Needed: the link between a servo motor and the cycloidal reducer that it drives, in the elbow of a painting robot.

Datum: the common axis and the motor's mounting face.

- Motor: 80 square, 104 over its corners, pilot 70 × 3, four 6.6 holes on a 90 circle at 45°. It weighs 3 kg and gives 7 N m at most.
- Reducer: its rear face lies 20 mm from the motor's face, with a recess 92 × 6 deep and four M4 threads, 12 deep, on a 103 circle at 0°.
- The motor's gear passes through the middle.
- The reducer is full of grease, which must not get out past the joint.
- The unit is slid into the elbow through a bore of 113.
- 120 a year.

Motor and reducer must share one axis, so both pilots are turned on one piece of C45. A 70 mm bore runs right through: it centres the motor at one end and lets the gear pass. At the other end a spigot of 91.97 × 5.8 enters the 92 mm recess and stops 0.2 short, so the 20 mm flange seats first.

The outside is 111.5, which leaves 0.75 mm a side in the 113 bore. Four M4 screws hold the piece to the reducer. At 0° they stand beside the motor's flats, where their heads clear its 80 mm body by 8 mm. The motor's own M6 threads lie on the diagonals, 13 deep and blind, so they open no way for grease.

An O-ring groove round the spigot, 2.65 wide and 1.6 deep, squeezes a 2 mm cord by a fifth and seals the recess. It does nothing for the motor's end, where grease from the open bore can creep past the pilot and out under the flange. So the motor is put on with liquid sealant, in an unbroken ring round the bore.

CAD program (FreeCAD, mm):

```python
"""Elbow adapter."""

import math
import FreeCAD as App
import Part
from FreeCAD import Vector

LEAD_IN = 0.5
PLAY = 0.03  # a pilot is so much smaller than its H7 bore
PITCH = {3: 0.5, 4: 0.7, 5: 0.8, 6: 1, 8: 1.25, 10: 1.5, 12: 1.75}
CLEAR = {3: 3.4, 4: 4.5, 5: 5.5, 6: 6.6, 8: 9, 10: 11, 12: 13.5}


def ring(d, count, start=0, at=(0, 0)):
    turns = [math.radians(start + 360 * k / count) for k in range(count)]
    return [(at[0] + d / 2 * math.cos(t), at[1] + d / 2 * math.sin(t)) for t in turns]


# AC servo motor 750 W
motor_pilot, motor_circle, motor_screw = 70, 90, 6
# cycloidal reducer, size 25N
body, recess, rear_circle, rear_screw = 113, 92, 103, 4
CASE_REAR = 63
ADAPTER_X = 43
RECESS_DEPTH = 6


def turned(points):
    """A round body about z, from its (radius, z) profile."""
    corners = [Vector(r, 0, z) for r, z in points]
    face = Part.Face(Part.makePolygon(corners + corners[:1]))
    return face.revolve(Vector(0, 0, 0), Vector(0, 0, 1), 360)


def plain(places, d, depth):
    return [Part.makeCylinder(d / 2, depth + 1, Vector(x, y, 0)) for x, y in places]


def tapped(places, d, depth):
    pitch = PITCH[d]
    core, deep = (d - pitch) / 2, depth + math.ceil(3 * pitch)
    shape = turned([(0, 0), (d / 2, 0), (d / 2, depth), (core, depth), (core, deep), (0, deep + 0.6 * core)])
    return [shape.translated(Vector(x, y, 0)) for x, y in places]


O_GROOVE = (2.65, 1.6, 1.7)

# the plate between a servo and its cycloidal reducer; z = 0 is the motor's face
t = CASE_REAR - ADAPTER_X
top = t + RECESS_DEPTH - 0.2
outer = (body - 1.5) / 2
spigot = (recess - PLAY) / 2
bore = motor_pilot / 2
r, z = recess / 2, t + O_GROOVE[2]

part = turned([
    (bore + LEAD_IN, 0),
    (outer - LEAD_IN, 0),
    (outer, LEAD_IN),
    (outer, t - LEAD_IN),
    (outer - LEAD_IN, t),
    (spigot, t),
    (spigot, z),
    (r - O_GROOVE[1], z),
    (r - O_GROOVE[1], z + O_GROOVE[0]),
    (spigot, z + O_GROOVE[0]),
    (spigot, top - LEAD_IN),
    (spigot - LEAD_IN, top),
    (bore + LEAD_IN, top),
    (bore, top - LEAD_IN),
    (bore, LEAD_IN),
])

holes = plain(ring(rear_circle, 4), CLEAR[rear_screw], t) + tapped(ring(motor_circle, 4, 45), motor_screw, 13)

result = part.cut(holes)
Part.show(result)
```
